- Carries the left drive motor and front caster of an indoor serving robot, and tilts as the floor changes.
- Datum: the floor under the drive axle's middle; x left, y rearward, z up, in mm.
- Pivot: an 11.9 journal along x at y −72, z 140, from a post's face at x 76 to x 118.75. Its flanged bushes are 14 outside and 6 long, with 1.5 flanges.
- Motor: mounting face at x 117, axis at y 0, z 82.5; 16 pilot, four M6 threads on a 36 circle. The tyre's middle is at x 150.
- Caster: 48 square plate, top at z 80, swivel at (84, −151), 18 trail, four 5 holes on a 36 square.
- Spring: 22 outside, seat at z 140, round a 9 rod at (98, 36).
- Tilt: wheel 4° down, 5.5° up, limited by rubber stops 17 across on that rod, above and below the seat.
- Loads: wheel 91 N, caster 60 N, motor 10 N·m.
- Keep below the deck at z 190.
- Chassis: its shelf lies from z 80 to 84 ahead of y −88, with a window for the caster's mount from x 56.5 to 121 and y −184 to −116.
- 1,000 a year, used indoors.

Four mounting faces at three heights and in two directions can come from one folded sheet, so I laser-cut 4 mm S235, bend it and zinc plate it.

The web's outer face lies at x 117, and the motor bolts flat against it. Three parts fold inward: a pad for the caster, a seat for the spring, and a yoke that goes over the pivot and down again.

The yoke is there because the wheel hangs 33 mm outside the web. One 6 mm bush would rock under 91 × 33 = 3.0 N·m. With a second bush in the yoke, 33 mm away between centres, the outer one carries about 195 N and the inner one about 44 N the other way. Both seats are reamed in line after bending, since the folds decide where they end up.

The pad is 48 mm wide. With the caster swung inward, its 60 N acts 29 + 18 = 47 mm from the web: 60 × 47 / 128 = 22 MPa. The pad is tapped M4, so no nuts are needed. A 12 mm hole leaves the spring's rod 1.5 mm all round for the tilt.

The model, in build123d:

```python
"""Left rocker."""

import math
from build123d import *

WHEEL_D = 165
MOTOR_PCD = 36
MOTOR_PILOT = 16
AXLE_Z = WHEEL_D / 2
CHASSIS_T = 4
SHELF_Z = 80
CASTER_X = 84
CASTER_Y = 151
CASTER_HOLES = 36
CASTER_PLATE = 48
MOTOR_FACE, PIVOT_Y, PIVOT_Z = 117, -72, 140
PIVOT_PLAY = 0.25
PIVOT_POST = 20
YOKE_Y, YOKE_Z = (-84, -44), (128, 163)  # the fold over the pivot, which sets the two bushes apart
PAD_INNER = 59
SEAT_INNER, SEAT_HALF = 84, 14  # the spring's seat
ROD_X = 98
ROD_Y = 36
ROD_HOLE = 12
BUSH_D = 14
BUSH_FLANGE = 1.5
POST_X = 66
SHELF_TOP = SHELF_Z + CHASSIS_T
YOKE_INNER = POST_X + PIVOT_POST / 2 + PIVOT_PLAY + BUSH_FLANGE
X = Vector(1, 0, 0)
Z = Vector(0, 0, 1)
CLEAR = {3: 3.4, 4: 4.5, 5: 5.5, 6: 6.6}


def cos(degrees):
    return math.cos(math.radians(degrees))


def grid(dx, dy, x=0, y=0):
    """The four corners of a hole pattern."""
    return [(x + i * dx / 2, y + j * dy / 2) for i in (-1, 1) for j in (-1, 1)]


CASTERS = grid(2 * CASTER_X, 2 * CASTER_Y)
MOTOR_SCREWS = grid(MOTOR_PCD * cos(45), MOTOR_PCD * cos(45))


def rod(at, along, d, length):
    return Solid.make_cylinder(d / 2, length, Plane(at, z_dir=along))


def strip(plane, points, t):
    """The section of a bent sheet along its middle line; the inside radius is one thickness."""
    with BuildSketch(plane) as section:
        with BuildLine():
            FilletPolyline(*points, radius=1.5 * t)
        trace(line_width=t)
    return section.sketch


def outline(plane, points):
    """A polygon; a third number rounds that corner."""
    with BuildSketch(plane) as shape:
        Polygon(*[p[:2] for p in points], align=None)
        for x, y, radius in (p for p in points if len(p) == 3):
            fillet(shape.vertices().sort_by_distance((x, y, 0))[0], radius)
    return shape.sketch


CASTER_SCREWS = {at: grid(CASTER_HOLES, CASTER_HOLES, *at) for at in CASTERS}


def drill_down(spots, d=None):
    """Round holes along z through the open part: (x, y) of diameter d, or (x, y, diameter)."""
    add([rod((x, y, -100), Z, own[0] if own else d, 1000) for x, y, *own in spots], mode=Mode.SUBTRACT)


side = 1

t, bend = CHASSIS_T, 2 * CHASSIS_T
web, foot, waist, shoulder = MOTOR_FACE - t / 2, AXLE_Z - 26.5, SHELF_TOP + 9, AXLE_Z + 29.5
pad, spring = (-CASTER_Y - CASTER_PLATE / 2, CASTER_PLATE / 2 - CASTER_Y), (ROD_Y - SEAT_HALF, ROD_Y + SEAT_HALF)
flank = [(pad[0], SHELF_Z + bend), (pad[1], SHELF_Z + bend), (pad[1], waist, 3), (PIVOT_Y, waist, 20), (-24, foot, 16), (24, foot, 16), (spring[1], waist, 20),
         (spring[1], PIVOT_Z - bend), (spring[0], PIVOT_Z - bend), (spring[0], shoulder, 10), (-20, shoulder, 20), (YOKE_Y[1], PIVOT_Z - 6, 12),
         (YOKE_Y[1], YOKE_Z[1] - bend), (YOKE_Y[0], YOKE_Z[1] - bend), (YOKE_Y[0], PIVOT_Z - 4, 6), (pad[0], waist + 11, 8)]
folds = [(pad, [(web, waist), (web, SHELF_Z + t / 2), (PAD_INNER, SHELF_Z + t / 2)]),
         (YOKE_Y, [(web, PIVOT_Z + bend), (web, YOKE_Z[1] - t / 2), (YOKE_INNER + t / 2, YOKE_Z[1] - t / 2), (YOKE_INNER + t / 2, YOKE_Z[0])]),
         (spring, [(web, PIVOT_Z - bend - t), (web, PIVOT_Z - t / 2), (SEAT_INNER, PIVOT_Z - t / 2)])]
with BuildPart() as part:
    extrude(outline(Plane.YZ.offset(side * web), flank), amount=t / 2, both=True)
    for (y0, y1), points in folds:
        extrude(strip(Plane.XZ.offset(-(y0 + y1) / 2), [(side * x, z) for x, z in points], t), amount=(y1 - y0) / 2, both=True)
    tips = [e for e in part.edges().filter_by(Axis.Z) if round(abs(e.center().X), 2) in (PAD_INNER, SEAT_INNER)]
    fillet(tips + [e for e in part.edges().filter_by(Axis.X) if round(e.center().Z, 2) == YOKE_Z[0]], 5)
    add(rod((0, PIVOT_Y, PIVOT_Z), side * X, BUSH_D, MOTOR_FACE), mode=Mode.SUBTRACT)
    add([rod((side * MOTOR_FACE, y, AXLE_Z + z), -side * X, d, t) for y, z, d in [(0, 0, MOTOR_PILOT + 0.3)] + [(y, z, CLEAR[6]) for y, z in MOTOR_SCREWS]], mode=Mode.SUBTRACT)
    drill_down([(side * ROD_X, ROD_Y)], ROD_HOLE)
    drill_down(CASTER_SCREWS[side * CASTER_X, -CASTER_Y], 4)

result = part.part
```
